A small hip drive needs a shaft that takes torque from its motor's rotor hub to the first planetary stage. All positions are z in mm on the drive's axis, rising toward the gears.

- Two 688 ball bearings (8 × 16 × 5, inner ring 10.6 outside) at z = -10 to -5 and -4 to 1.
- Rotor hub, bore 12, pressed on from the bearing end, at z = 1.5 to 5.
- Three planets of 27 teeth, module 0.8, 20 degrees, on an 18 mm radius, at z = 5.6 to 11.6.
- A carrier's face at z = 12, which must not be touched.
- At the rear end, z = -10, a sensor magnet's holder is glued in by a stud of 3.95 mm, 5 mm long.

Peak torque is 2.1 N m for seconds, at up to 1,700 rpm, in grease. We make 400 a year.

The centre distance fixes the pinion: 2 × 18 / 0.8 - 27 = 18 teeth. I cut it on the shaft itself. Its root circle is only 12.4 mm, which leaves little room for a separate gear on a seat.

The diameters step up from the rear: 8 mm for both bearings, a 10 mm shoulder that touches only the inner ring, 12.04 mm for the hub's press fit, then the teeth. The hub slides on over the bearing seats and stops against the teeth. They run from z = 5 to 11.8, past both faces of the planets and 0.2 mm short of the carrier.

Each planet takes 2.1 / (3 × 0.0072) = 97 N, about 65 MPa in the tooth root, so wear matters more than strength. Hence 16MnCr5, turned, hobbed, case-hardened and ground on its journals. A 4 mm blind hole, 6 mm deep, takes the magnet holder's stud.

The model, in CadQuery:

```python
"""Rotor shaft."""

import math
import cadquery as cq

BREAK = 0.3  # broken edge
LEAD = 0.5  # lead-in of bores and seats
MODULE = 0.8
SUN_TEETH = 18
PRESSURE_ANGLE, BACKLASH = 20, 0.04  # a gear's share
SUN_TIP = MODULE * (SUN_TEETH + 2)
GEAR_GAP = 0.2
HUB_Z = (1.5, 5)
HUB_SEAT = 12
CARRIER_Z = (12, 24.5)
SHAFT = 8
BALL_W = 5
BALL_Z = (-10, -4)
BALL_SHOULDER = 10
HOLDER_STUD = (4, 5)


def polar(radius, angle):
    return (radius * math.cos(math.radians(angle)), radius * math.sin(math.radians(angle)))


def turned(points):
    """A turned piece from its half section's (radius, z) points."""
    return cq.Workplane("XZ").polyline(points).close().revolve(360, (0, 0), (0, 1))


def flanks(teeth):
    """Each tooth's points from root over tip to root: three on each involute, and one more where it runs on under the base circle."""
    pitch = MODULE * teeth / 2
    base = pitch * math.cos(math.radians(PRESSURE_ANGLE))
    root, tip = pitch - 1.25 * MODULE, pitch + MODULE

    def involute(r):
        angle = math.acos(min(base / r, 1))
        return math.tan(angle) - angle

    def half(r):
        return math.degrees((math.pi * MODULE / 2 - BACKLASH) / 2 / pitch + involute(pitch) - involute(r))

    radii = [root, base, base + 0.4 * (tip - base), tip]
    return [[[polar(r, 360 * k / teeth + hand * half(r)) for r in radii[::-hand]] for hand in (-1, 1)] for k in range(teeth)]


def gear(teeth, z0, z1):
    """A spur gear with a tooth on the x axis."""
    rows = flanks(teeth)
    outline = cq.Workplane("XY", origin=(0, 0, z0)).moveTo(*rows[-1][1][-1])
    for up, down in rows:
        outline = (
            outline.lineTo(*up[0])
            .lineTo(*up[1])
            .threePointArc(up[2], up[3])
            .lineTo(*down[0])
            .threePointArc(down[1], down[2])
            .lineTo(*down[3])
        )
    return outline.close().extrude(z1 - z0)


SHAFT_END, HUB_SEAT_D = BALL_Z[0], HUB_SEAT + 0.04
SHOULDER_Z = BALL_Z[1] + BALL_W
SUN_TOP = CARRIER_Z[0] - GEAR_GAP
STUD_HOLE = (HOLDER_STUD[0], HOLDER_STUD[1] + 1)

shaft = turned([
    (0, SHAFT_END),
    (SHAFT / 2 - LEAD, SHAFT_END),
    (SHAFT / 2, SHAFT_END + LEAD),
    (SHAFT / 2, SHOULDER_Z),
    (BALL_SHOULDER / 2, SHOULDER_Z),
    (BALL_SHOULDER / 2, HUB_Z[0]),
    (HUB_SEAT_D / 2 - BREAK, HUB_Z[0]),
    (HUB_SEAT_D / 2, HUB_Z[0] + BREAK),
    (HUB_SEAT_D / 2, HUB_Z[1]),
    (0, HUB_Z[1]),
])

# sun gear, its tips turned down and broken at the top
sun_blank = (
    cq.Workplane("XY", origin=(0, 0, HUB_Z[1]))
    .circle((SUN_TIP - 0.02) / 2)
    .extrude(SUN_TOP - HUB_Z[1])
    .faces(">Z")
    .chamfer(BREAK)
)
sun = sun_blank.intersect(gear(SUN_TEETH, HUB_Z[1], SUN_TOP))

# blind hole for the holder's stud, with the drill's point
d, depth = STUD_HOLE
stud_hole = turned([
    (0, SHAFT_END),
    (d / 2, SHAFT_END),
    (d / 2, SHAFT_END + depth),
    (0, SHAFT_END + depth + 0.3 * d),
])

result = shaft.union(sun).cut(stud_hole)
```
